On the right leg of a powered gait trainer, a foam pad steadies the front of the patient's shin. The pad is 40 mm wide, 56 mm high and 25 mm thick. Design its carrier, which must also keep the shin from slipping inward, toward the other leg, and offer anchor points for a calf strap. It fixes to the rear face of an upright steel bracket, 42 mm high, with a level slot 36 mm long and 5.5 mm wide. M5 screws come through this slot from the front, and a technician shifts the carrier sideways there for each patient. The lower leg weighs about 6 kg, so expect some 60 N. It is wiped with disinfectant. 300 a year.

One folded sheet gives both the seat for the pad and the side guide. I use 5 mm S235, far stronger than 60 N asks, because the M5 screws can then be tapped straight into it and no nuts are needed behind the foam. The two threads are 16 mm apart, which leaves 15 mm of sideways travel in the slot.

The plate is 88 mm tall. At the top of its inner edge an arm 30 mm high runs on inward, and its end folds back through 90° at a 5 mm radius to form a wing. The wing stands 45 mm above the pad's seat, 20 mm past the pad. If it stood only 23 mm high, it would end 2 mm short of the pad's face, and a shin resting on the foam could slip inward over its edge. Its inner face is 47 mm from the pad's middle, and I line it with 7 mm of closed-cell foam, glued on, which doesn't soak up disinfectant. That leaves 40 mm. A leg 100 mm thick that rests on the pad is √(50² − 30²) = 40 mm wide to each side at the wing's rear edge, so it just meets the lining.

Four 5 mm strap holes lie 33 mm above and below the middle, clear of the pad, which ends at 28 mm. Laser and press brake make it without a special tool. Black paint keeps the disinfectant off the steel.

CAD program (build123d, mm):

```python
"""Shin plate right, lying flat: z = 0 is its face on the bracket, z points back to the shin, y up, and -x toward the other leg. Origin midway between the two threads."""

from math import radians
from build123d import *

RIGHT = -1
SHIN_T = 5
SHIN_PLATE, SHIN_WING, SHIN_SCREWS = (44, 88), (40, 30), 16
SHIN_WING_X = 42  # where the wing's bend starts; its inner face lies 47 from the middle, and takes a foam lining of 7


def holes(points, d):
    """Cuts round holes in the sketch being built."""
    with Locations(*points):
        Circle(d / 2, mode=Mode.SUBTRACT)


def grid(size):
    return [(i * size[0] / 2, j * size[1] / 2) for i in (-1, 1) for j in (-1, 1)]


def k_factor(radius, t):
    return 0.38 if radius <= t else 0.43 if radius <= 3 * t else 0.5


def allowance(angle, radius, t):
    return radians(abs(angle)) * (radius + k_factor(radius, t) * t)


SHIN_TAPS = [(way * SHIN_SCREWS / 2, 0) for way in (1, -1)]


def shin_plate_bends(s):
    return [(s * SHIN_WING_X, 90, SHIN_T)]


def shin_plate_flat(s, tap=5):
    """The flat pattern; its wing is on the inner side of the shin."""
    (width, height), (reach, wing) = SHIN_PLATE, SHIN_WING
    length = SHIN_WING_X + allowance(90, SHIN_T, SHIN_T) + reach
    with BuildSketch() as flat:
        RectangleRounded(width - 2, height, 4)
        with Locations((s * (length - 10) / 2, (height - wing) / 2)):
            RectangleRounded(length + 10, wing, 4)
        holes(grid((20, height - 22)), 5)  # for a calf strap
        if tap:
            holes(SHIN_TAPS, tap)
    return flat.sketch


flat = shin_plate_flat(RIGHT)
t = SHIN_T
bends = shin_plate_bends(RIGHT)

def strip(a, b):
    return (flat & Face(Wire.make_polygon([(a, -1000), (b, -1000), (b, 1000), (a, 1000)]))).faces()

with BuildPart() as sheet:
    for way in (1, -1):
        place, edge = Location(), 0
        for start, angle, radius in [*sorted((b for b in bends if b[0] * way > 0), key=lambda b: abs(b[0])), (2000 * way, 0, 0)]:
            for face in strip(edge, start):
                add(place * Solid.extrude(face, (0, 0, t)))
            if not angle:
                break
            zone, turn, level = way * allowance(angle, radius, t), -way * angle, t + radius if angle > 0 else -radius
            about = lambda share: Pos(start, 0, level) * Rot(0, turn * share, 0) * Pos(-start, 0, -level)

            def section(face, share):
                x = start + share * zone
                cut = (face & Edge.make_line((x, -1000), (x, 1000))).bounding_box()
                return place * about(share) * Wire.make_polygon([(start, cut.min.Y, 0), (start, cut.max.Y, 0), (start, cut.max.Y, t), (start, cut.min.Y, t)])

            marks = sorted({0, 1, *((v.X - start) / zone for v in flat.vertices() if 0.001 < (v.X - start) / zone < 0.999)})
            for a, b in (pair for pair in zip(marks, marks[1:]) if pair[1] - pair[0] > 0.001):
                for face in strip(start + a * zone, start + b * zone):
                    box = face.bounding_box()
                    if box.size.X * box.size.Y - face.area < 0.01:
                        outline = Wire.make_polygon([(start, box.min.Y, 0), (start, box.max.Y, 0), (start, box.max.Y, t), (start, box.min.Y, t)])
                        add(place * about(a) * Solid.revolve(Face(outline), abs(turn) * (b - a), Axis((start, 0, level), (0, turn, 0))))
                    else:  # a curved edge runs through the bend
                        add(Solid.make_loft([section(face, a + (b - a) * n / 6) for n in range(7)]))
            place, edge = place * about(1) * Pos(-zone, 0, 0), start + zone

result = sheet.part
```
